Through the turning forearm joint of a welding robot runs a steel pipe, 60 mm in bore and 134 mm long, that carries a 42 mm torch cable and, along one side, four motor leads up to 7 mm thick. The torch cable twists and slides as the robot moves and must not rub on the leads or press them against the pipe's front edge, beyond which a 61 mm bore continues for another 35 mm. The leads are laid first and whatever separates them goes in from the rear afterwards, held in rubber rings that fill the remaining space; 1,500 joints a year.

A plain tube round the torch cable separates the two. The space sets its diameters: 46 mm inside leaves the cable 4 mm of play, and 48 mm outside leaves the leads their lane. Set 1.5 mm off the pipe's centre, away from the leads, it gives them up to 30 − 24 + 1.5 = 7.5 mm for a 7 mm lead.

Acetal slides well against a cable sheath and needs no grease. The wall is only 1 mm, which is enough because the tube guides and carries no load.

Acetal tube is not stocked with so thin a wall, so it is made from thick-walled hollow bar: bored to 46 mm first, then turned to 48 mm on a mandrel that backs the wall, and cut to 159 mm. That is 25 mm longer than the pipe, so the cable is still covered where it passes the pipe's front edge. There are no holes or steps, and the tube slides in past leads that are already in place. The cable twists and slides over the front end, where a square, sharp edge would scrape its sheath, so the inner and outer edges of both ends are rounded by 0.3 mm. That leaves 0.4 mm of the wall flat between them.

The part in build123d (millimetres):

```python
"""Guide tube, on its own axis. Z runs forward; the rear end, flush with the pipe's, is at z = 141."""

import math
from collections import namedtuple
from build123d import *

Cut = namedtuple("Cut", "kind face top floor size spots through cored", defaults=(((0, 0),), False, 0))
Round = namedtuple("Round", "start outside inside cuts", defaults=((), ()))  # rows: (diameter, up to z)


def ring(circle, count, first=0.0, about=(0, 0)):
    """Places on a bolt circle."""
    turns = [math.radians(first + 360 * k / count) for k in range(count)]
    return [(about[0] + circle / 2 * math.cos(t), about[1] + circle / 2 * math.sin(t)) for t in turns]


def oblong(u0, u1, v0, v1, r=0):
    return [(u0, v0, r), (u1, v0, r), (u1, v1, r), (u0, v1, r)]


def lip_lead_in(track, start, end, rising=True):
    """The row of a round piece over which a seal's lip climbs onto its track."""
    small = track - 2 * (end - start) * math.tan(math.radians(LIP_ANGLE))
    return (small, track) if rising else (track, small), end


LEAD_IN = 0.5
SLIP, TIGHT, K5 = 0.04, 0.08, 0.01  # a pilot's play, a press fit, a bearing's journal
LIP_ANGLE = 20  # DIN 3760 lead-in; the tracks of the large lip seals are induction-hardened and plunge-ground to Ra 0.4
PITCH = {3: 0.5, 4: 0.7, 5: 0.8, 6: 1, 8: 1.25, 10: 1.5, 12: 1.75, 14: 2, 16: 2}
CLEAR = {3: 3.4, 4: 4.5, 5: 5.5, 6: 6.6, 8: 9, 10: 11, 12: 13.5, 16: 18}
PORT_PITCH = {10: 1, 16: 1.5}  # DIN 908 plugs M10 x 1, oil sight glasses M16 x 1.5
J4_BEARING_X = 240
FOREARM_ROOT = 272
J4_RING_SCREWS = ring(77.5, 8, 22.5)
LEAD_X = 163.5
J4_PIPE_BORE = 60
LEAD_SLOT = (-13.5, 13.5, 135, LEAD_X + 13.5, 3.5)
J4_HUB = Round(237, [(90 + K5, J4_BEARING_X + 16), lip_lead_in(100 - SLIP, J4_BEARING_X + 16, J4_BEARING_X + 19), (100 - SLIP, FOREARM_ROOT + 3)], [(65, FOREARM_ROOT + 3)],
               [Cut("drill", "-Z", 237, FOREARM_ROOT + 3, CLEAR[6], J4_RING_SCREWS, True)])
J4_PIPE = Round(141, [(63, 177.5), ((63, 64.9), 181), (64.9, J4_HUB.start - 2), ((64.9, 65 + TIGHT), J4_HUB.start), (65 + TIGHT, FOREARM_ROOT + 3)],
                [(J4_PIPE_BORE, FOREARM_ROOT + 3)], [Cut("pocket", "+X", 31.5, 26, LEAD_SLOT)])  # the slotted end is thinner than the seal's lip
GUIDE_TUBE = Round(J4_PIPE.start, [(48, 300)], [(46, 300)])  # keeps the torch cable off the leads
WAYS = {sign + axis: Vector(*(s * (axis == a) for a in "XYZ")) for axis in "XYZ" for sign, s in (("+", 1), ("-", -1))}
ADD = Mode.ADD
CUT = Mode.SUBTRACT


def point(axis, level, spot=(0, 0)):
    u, v = spot[:2]
    return Vector(*{"X": (level, u, v), "Y": (u, level, v), "Z": (u, v, level)}[axis[-1]])


def at(face, level=0, spot=(0, 0), turn=0):
    """A place on a face: its z looks out of that face."""
    return Location(Plane(point(face, level, spot), WAYS["+Y" if face[1] == "X" else "+X"], WAYS[face])) * Rot(0, 0, turn)


def roundings(corners):
    """Each corner (u, v, radius) as one point, or as the start, middle and end of its arc."""
    out = []
    for before, corner, after in zip([corners[-1], *corners], corners, [*corners[1:], corners[0]]):
        p, radius = Vector(*corner[:2]), corner[2] if len(corner) > 2 else 0
        a, b = (Vector(*before[:2]) - p).normalized(), (Vector(*after[:2]) - p).normalized()
        half = math.acos(max(-1, min(1, a.dot(b)))) / 2
        arc = [p + a * radius / math.tan(half), p + (a + b).normalized() * radius * (1 / math.sin(half) - 1), p + b * radius / math.tan(half)] if radius else [p]
        out.append([(q.X, q.Y) for q in arc])
    return out


def sketch(axis, level, corners):
    """An outline of lines and corner arcs, across an axis."""
    runs = [[point(axis, level, q) for q in run] for run in roundings(corners)]
    edges = []
    for run, following in zip(runs, [*runs[1:], runs[0]]):
        edges += [Edge.make_three_point_arc(*run)] if len(run) == 3 else []
        edges.append(Edge.make_line(run[-1], following[0]))
    return Face(Wire(edges))


def slab(axis, start, end, corners, mode=ADD):
    extrude(sketch(axis, start, corners), amount=end - start, dir=WAYS["+" + axis], mode=mode)


def spun(profile, mode=ADD):
    """A profile of (radius, z) revolved about Z."""
    revolve(sketch("Y", 0, profile), Axis.Z, mode=mode)


def profile_of(size, lead=LEAD_IN):
    """Outside and inside lines of a round piece as (radius, z), with its outer corners chamfered."""
    lines = []
    for rows in (size.outside, size.inside or [(0, size.outside[-1][1])]):
        line, z = [], size.start
        for d, to in rows:
            d0, d1 = d if isinstance(d, tuple) else (d, d)
            line += [(d0 / 2, z)] * (line[-1:] != [(d0 / 2, z)]) + [(d1 / 2, to)]
            z = to
        lines.append(line)
    loop, runs = [Vector(*p) for p in lines[0] + lines[1][::-1]], []
    for before, p, after in zip([loop[-1], *loop], loop, [*loop[1:], loop[0]]):
        a, b = p - before, after - p
        if lead and p.X and a.normalized().cross(b.normalized()).Z > 0.99 and min(a.length, b.length) > 2.4 * lead:
            runs.append([p - a.normalized() * lead, p + b.normalized() * lead])
        else:
            runs.append([p])
    outside, inside = [[(q.X, q.Y) for run in part for q in run] for part in (runs[:len(lines[0])], runs[len(lines[0]):])]
    return outside, inside[::-1]


def turn(size, lead=LEAD_IN, mode=ADD):
    outside, inside = profile_of(size, lead)
    spun(outside + inside[::-1], mode)
    machine(size.cuts)


def pitch_of(cut):
    return (PORT_PITCH if cut.kind == "port" else PITCH)[cut.size]


def hole_profile(cut):
    """The (radius, z) line of a round cut, down from the face that it starts in."""
    deep, r = abs(cut.top - cut.floor), cut.size / 2
    if cut.kind == "countersunk":  # for ISO 10642
        return [(0, 1), (2.24 * r, 1), (2.24 * r, 0), (CLEAR[cut.size] / 2, CLEAR[cut.size] / 2 - 2.24 * r), (CLEAR[cut.size] / 2, -deep), (0, -deep)]
    mouth = [(0, 0.2), (r + LEAD_IN, 0.2), (r + LEAD_IN, 0), (r, -LEAD_IN)] if cut.kind in ("seat", "ream") else [(0, 0.2), (r, 0.2)]
    if cut.kind in ("tap", "port") and not cut.through:
        core = r - pitch_of(cut) / 2
        thread, drilled = (12, deep) if cut.kind == "port" else (deep, deep + 2.5 * PITCH[cut.size])
        return [*mouth, (r, -thread), (core, -thread), (core, -drilled), (0, -drilled - core * math.tan(math.radians(20)))]
    return [*mouth, (r, -deep), (0, -deep)]


def slot_floor(cut):
    """What an end mill sweeps from the first spot to the second."""
    start, end = [point(cut.face, cut.floor, spot) for spot in cut.spots]
    with BuildSketch(Plane((start + end) / 2, end - start, WAYS[cut.face])) as floor:
        SlotCenterToCenter((end - start).length, cut.size)
    return floor.sketch


def machine(cuts):
    """Faces, pockets, slots, seats and holes, in the order in which they are cut."""
    for cut in cuts:
        if cut.kind in ("face", "pocket", "slit"):
            slab(cut.face[1], cut.floor, cut.top + math.copysign(0.2, cut.top - cut.floor) * (cut.kind != "slit"), oblong(*cut.size), CUT)
        elif cut.kind == "slot":
            extrude(slot_floor(cut), amount=abs(cut.top - cut.floor) + 0.2, dir=WAYS[cut.face], mode=CUT)
        else:
            hole = revolve(sketch("Y", 0, hole_profile(cut)), Axis.Z, mode=Mode.PRIVATE)
            add([at(cut.face, cut.top, spot) * hole for spot in cut.spots], mode=CUT)


size = GUIDE_TUBE
lead = 0

with BuildPart() as piece:
    turn(size, lead)
    fillet(piece.edges().filter_by(GeomType.CIRCLE), 0.3)  # the torch cable twists and slides over the front end

result = piece.part
```
